An electric actuator stands on an M8 bolt at the foot of a robot's steel mast and pushes a working head up with as much as 1500 N. The bolt runs crosswise, 31 mm in front of the mast's face and 12 mm above the mast's lower edge. The actuator's eye is 20 mm wide, and its body begins 14 mm above the bolt's axis. Design the support for one end of the bolt; one goes on each side of the eye, so each takes half the force. The two supports stand 21 mm apart inside, and the place is wet and dusty. 400 are needed a year.

Half of 1500 N, 31 mm out from the mast, is a small bracket's load, so a flat plate standing on edge and welded to the mast is enough. I cut it by laser from 6 mm S235.

It is 24 mm deep, 12 mm either side of the bolt. That brings it level with the mast's lower edge and leaves 2 mm under the actuator's body. At the weld the moment is 750 × 31 = 23 N m, and a section of 6 by 24 mm sees 40 MPa. Bearing pressure under the bolt is 750/(8 × 6) = 16 MPa.

The plate ends 12 mm past the bolt with 10 mm corner radii, so the hole has nearly 8 mm of metal above, below and in front. The hole is 8.2 mm and is drilled in a jig after welding, so that both supports line up and the bolt goes in without force. Bare S235 would rust here, so the supports are then painted with the mast; the holes are masked, and the bolt goes in greased.

CAD program (CadQuery, mm):

```python
"""Mast lug. Its origin is on the bolt's axis, in one face of the plate; x points away from the mast and z up."""

import cadquery as cq

SHEET = 3
BODY_L = 915
PAD_T = 5
SHELL_GAP = 4
PLATE = 15
TUB_X = (SHEET + SHELL_GAP - BODY_L, -SHEET - SHELL_GAP)
MAST_BACK = TUB_X[1] + PAD_T
MAST_X = MAST_BACK + PLATE
PIN_X = 44
PIN_HOLE = 8.2
LUG_T = 6

lug = (
    cq.Workplane("XZ", origin=(0, LUG_T, 0))
    .moveTo((MAST_X - PIN_X + 12) / 2, 0)
    .rect(12 - (MAST_X - PIN_X), 24)
    .extrude(LUG_T)
    .edges("|Y and >X")
    .fillet(10)
    .faces("<Y")
    .workplane(origin=(0, 0, 0))
    .hole(PIN_HOLE)
)

result = lug
```
